Design the housing of an engraver's control box, which hangs on the frame's front rail.

Datum: x forward from the rail's face, y up from the box's middle, z along its middle, positive to the left. The rail is 20 mm high, from y = -6 to 14. A steel back plate, 191.4 x 73.6 x 2 mm, lies against the rail from x = 0 to 2. It carries the circuit board and slides in from one end. It has 2.9 mm holes at y = -32.4 and z = -60, 0 and 60, reached from behind.

Controls sit on top at x = 19: two with M16 threads at z = 60 and 10, one with M12 at z = -40. Their nuts, 19 mm across flats at most, go on from inside. Press-in light pipes of 2.54 mm sit at x = 9.3, z = -11.5 and -19. The stop button may be hit with 50 N.

Flat covers close both ends, with M2 screws at (4.6, ±36), (31, -21) and (31, 2). The box may reach 45 mm forward. 5,000 a year.

The back plate slides in lengthwise and both ends are covered separately, so the housing can be one constant section. I extrude it in 6063-T6, saw it to 192 mm, machine the holes and anodise it grey.

The section is 78 mm high, reaches 35 mm forward and is open to the rear. Grooves at top and bottom hold the back plate's edges. A 3 mm flange in front of the lower groove takes three M2.5 screws, which stop the plate sliding.

The front wall is 2 mm, but the top wall is 5 mm with a flat underside. The large nut is 22 mm across corners and turns freely there, with a spanner through the open back. The same wall gives metal for the upper M2 end screws and takes blows on the stop. Two ribs, 4 x 4 mm, hold the front end screws.

The top holes are 16.2 and 12.2 mm, and 2.5 mm for a press fit on the light pipes. Shallow engraved seams mark the front.

The model, in CadQuery:

```python
"""Box shell. Along z, which points to the machine's left."""

import math

import cadquery as cq

THIN = 2
PIPE_D = 2.5
BOX_L = 192
BOX_D = 35
BOX_H = 78
BOX_WALL = 2
BOX_CHAMFER = 5
BOX_Y = -110
BOX_TOP_WALL = 5  # its flat underside lets the panel nuts turn, and a spanner reach them from the open back
BOX_SEAM, SEAM_W, SEAM_DEEP = (16, 13, 3), 1, 0.4  # the tongues of the box ends are engraved on the shell's front
BACK_T = THIN
BACK_SCREWS, BACK_FLANGE = [(x, -32.4) for x in (-60, 0, 60)], (3, -30)  # the shell is screwed to the back plate
BOX_RIBS = (-21, 2)
BOX_PORTS = [(4.6, 36), (4.6, -36), *[(31, y) for y in BOX_RIBS]]
BUTTON_X, POWER_Y, STOP_Y, KEY_Y, BUTTON_HOLE, KEY_HOLE = 19, -170, -120, -70, 16.2, 12.2
BOX_LAMPS = [(9.3, -91), (9.3, -98.5)]
PITCH = {2: 0.4, 2.5: 0.45, 3: 0.5, 4: 0.7, 5: 0.8}


def outline(points):
    """The closed outline through x, y, corner radius points."""
    corners = []
    for i, (x, y, r) in enumerate(points):
        p = cq.Vector(x, y)
        before = (cq.Vector(*points[i - 1][:2]) - p).normalized()
        after = (cq.Vector(*points[(i + 1) % len(points)][:2]) - p).normalized()
        half = before.getAngle(after) / 2
        reach = r / math.tan(half)
        middle = p + (before + after).normalized() * (r / math.sin(half) - r)
        corners.append((r, p + before * reach, middle, p + after * reach))
    start = corners[-1][3]
    wire = cq.Workplane("XY").moveTo(start.x, start.y)
    for r, begin, middle, end in corners:
        wire = wire.lineTo(begin.x, begin.y)
        if r:
            wire = wire.threePointArc((middle.x, middle.y), (end.x, end.y))
    return wire.close()


def drill_depth(m, depth):
    return depth + 2 * PITCH[m]


def tapped(m, depth):
    """The cutter of a tapped hole down from the origin; it ends in the drill's point."""
    d, deep = m - PITCH[m], drill_depth(m, depth)
    return (
        cq.Workplane("XZ")
        .polyline([(0, 0), (m / 2, 0), (m / 2, -depth), (d / 2, -depth), (d / 2, -deep), (0, -deep - 0.3 * d)])
        .close()
        .revolve(360, (0, 0), (0, 1))
    )


def box_section():
    """Open to the rear, where grooves take the back plate, which is screwed to the lower flange; the ribs take the end screws."""
    top, face, under, lip = BOX_H / 2, BOX_D - BOX_WALL, BOX_H / 2 - BOX_WALL, 0.35
    flange_x, flange_y = BACK_T + BACK_FLANGE[0], BACK_FLANGE[1]
    rim = [(BOX_D, top - BOX_CHAMFER, 1), (BOX_D - BOX_CHAMFER, top, 1), (-lip - 1.1, top, 0.4), (-lip - 1.1, under - 2, 0.4), (-lip, under - 2, 0.4), (-lip, under, 0), (BACK_T, under, 0)]
    roof = [(BACK_T, top - BOX_TOP_WALL, 0.5), (face, top - BOX_TOP_WALL, 1.4)]
    ribs = [p for y in reversed(BOX_RIBS) for p in ((face, y + 2, 0.5), (face - 4, y + 2, 1), (face - 4, y - 2, 1), (face, y - 2, 0.5))]
    floor = [(face, 3.8 - under, 0.5), (face - 3.8, -under, 0.5), (7.4, -under, 0.5), (7.4, 3 - under, 0.5), (flange_x, 3 - under, 0.5), (flange_x, flange_y, 0.5), (BACK_T, flange_y, 0.5)]
    line = [(BOX_D, BOX_RIBS[1] - 0.5, 0), (BOX_D - 0.5, BOX_RIBS[1], 0), (BOX_D, BOX_RIBS[1] + 0.5, 0)]
    return [*rim, *roof, *ribs, *floor, *[(x, -y, r) for x, y, r in reversed(rim)], *line]


def box_seams():
    """y, z points of the seam at each end of the front."""
    root, tip, reach = BOX_SEAM
    return [[(y, a * (BOX_L / 2 - z)) for y, z in ((root + 1, -1), (tip, reach), (-tip, reach), (-root - 1, -1))] for a in (1, -1)]


BOX_TAP = 6
BOX_TOP_HOLES = [(BUTTON_X, POWER_Y, BUTTON_HOLE), (BUTTON_X, STOP_Y, BUTTON_HOLE), (BUTTON_X, KEY_Y, KEY_HOLE), *[(x, y, PIPE_D) for x, y in BOX_LAMPS]]

shell = outline(box_section()).extrude(BOX_L / 2, both=True)

for x, y, d in BOX_TOP_HOLES:
    shell = shell.cut(cq.Workplane("XZ", origin=(x, BOX_H / 2, BOX_Y - y)).circle(d / 2).extrude(BOX_TOP_WALL))

shell = shell.cut(
    cq.Workplane("YZ", origin=(BACK_T, 0, 0))
    .pushPoints([(y, -x) for x, y in BACK_SCREWS])
    .circle(2.5 / 2)
    .extrude(BACK_FLANGE[0])
)

for seam in box_seams():
    groove = cq.Workplane("YZ")
    for (y, z), (y2, z2) in zip(seam, seam[1:]):
        groove = groove.union(
            cq.Workplane("YZ", origin=(BOX_D, (y + y2) / 2, (z + z2) / 2))
            .slot2D(math.hypot(y2 - y, z2 - z) + SEAM_W, SEAM_W, math.degrees(math.atan2(z2 - z, y2 - y)))
            .extrude(-SEAM_DEEP)
        )
    shell = shell.cut(groove)

for x, y in BOX_PORTS:
    port = tapped(2, BOX_TAP).translate((x, y, BOX_L / 2))
    shell = shell.cut(port).cut(port.mirror("XY"))

result = shell
```
